While a piston's skirt is printed, an air cylinder presses on its crown to keep it seated. The piston turns and the cylinder's rod does not, so a rotating pad is needed between them.

Datum is the pad's rear end, on the common axis. A 608 ball bearing (22 mm outside, 7 mm wide) sits on the rod, its rear face level with the datum. In front of it come a 1 mm shim, 12 mm across, and an M8 nut, 13 mm over flats and 4 mm high. The crown is 20 mm from the datum.

The push is up to 185 N, at about 40 turns a minute. Pistons go down to 60 mm in diameter, and a printing screen slides over the very top of the skirt, so stay well inside that. Crowns are soft aluminium and must not be marked. We need 60 a year.

The pad must carry thrust from the bearing's outer ring to the crown and stay clear of the nut. A turned ring of 6061-T6 does this. It is about as hard as a crown, so marking is to be tested.

The seat is 21.985 mm in diameter and 7 deep, a light press on the 22 mm bearing. Ahead of it the bore narrows to 18 mm. That shoulder takes the 185 N, so the press fit only keeps the pad from falling off. The 18 mm bore runs right through and clears the nut, which is 15 mm over its corners.

The outside is 44 mm. On the smallest piston, that keeps the pad 8 mm below the skirt's top. A 2 mm chamfer removes the outer edge that could mark a crown. The bore's front edge lies on the crown too, and left sharp it could mark it just as well, so it has a 0.5 mm chamfer. The remaining face, 40 mm over 19, is then 970 mm², so the pressure is under 0.2 MPa.

The model, in build123d:

```python
"""Tail pad."""

from build123d import *

LEAD_IN = 0.5
Z = Vector(0, 0, 1)
ORIGIN = (0, 0, 0)
CUT = Mode.SUBTRACT
STANDING = (Align.CENTER, Align.CENTER, Align.MIN)


def rods(d, starts, way, length, mode=Mode.ADD):
    with Locations(*[Plane(p, z_dir=way) for p in starts]):
        Cylinder(d / 2, length, align=STANDING, mode=mode)


def holes(d, starts, way, depth):
    rods(d, starts, way, depth, CUT)


def seats(d, starts, way, depth):
    """Bores that something fits into, each with its lead-in."""
    holes(d, starts, way, depth)
    with Locations(*[Plane(p, z_dir=way) for p in starts]):
        Cone(d / 2 + LEAD_IN, d / 2, LEAD_IN, align=STANDING, mode=CUT)


def outline(plane, corners):
    """A sketch through corners (u, v); a third number is that corner's radius."""
    with BuildSketch(plane) as sketch:
        Polygon(*[c[:2] for c in corners], align=None)
        for u, v, r in [c for c in corners if len(c) == 3]:
            fillet(sketch.vertices().sort_by_distance((u, v, 0))[0], r)
    return sketch.sketch


def turned(corners, mode=Mode.ADD):
    """A half section (radius, z) revolved about Z."""
    revolve(outline(Plane.XZ, corners), Axis.Z, mode=mode)


def steps(start, *lands, bore=0, edge=LEAD_IN):
    """The half section of a stepped round piece with chamfered edges: each land is (diameter, z at its end)."""
    radii = [0, *(d / 2 for d, _ in lands), 0]
    corners, z0 = [(bore / 2, start)], start
    for k, (d, z1) in enumerate(lands):
        r = d / 2
        corners += [(r - edge, z0), (r, z0 + edge)] if edge and r > radii[k] + edge else [(r, z0)]
        corners += [(r, z1 - edge), (r - edge, z1)] if edge and r > radii[k + 2] + edge else [(r, z1)]
        z0 = z1
    return corners + [(bore / 2, z0)]


PAD_L = 20
TAIL_PAD, PAD_BORE, PAD_SEAT = steps(0, (44, PAD_L), edge=2), 18, (21.985, 7)  # bearing 608, pressed in

with BuildPart() as pad:
    turned(TAIL_PAD)
    seats(PAD_BORE, [(0, 0, PAD_L)], -Z, PAD_L)  # from the front: the lead-in takes off the edge that lies on the crown
    seats(PAD_SEAT[0], [ORIGIN], Z, PAD_SEAT[1])

result = pad.part
```
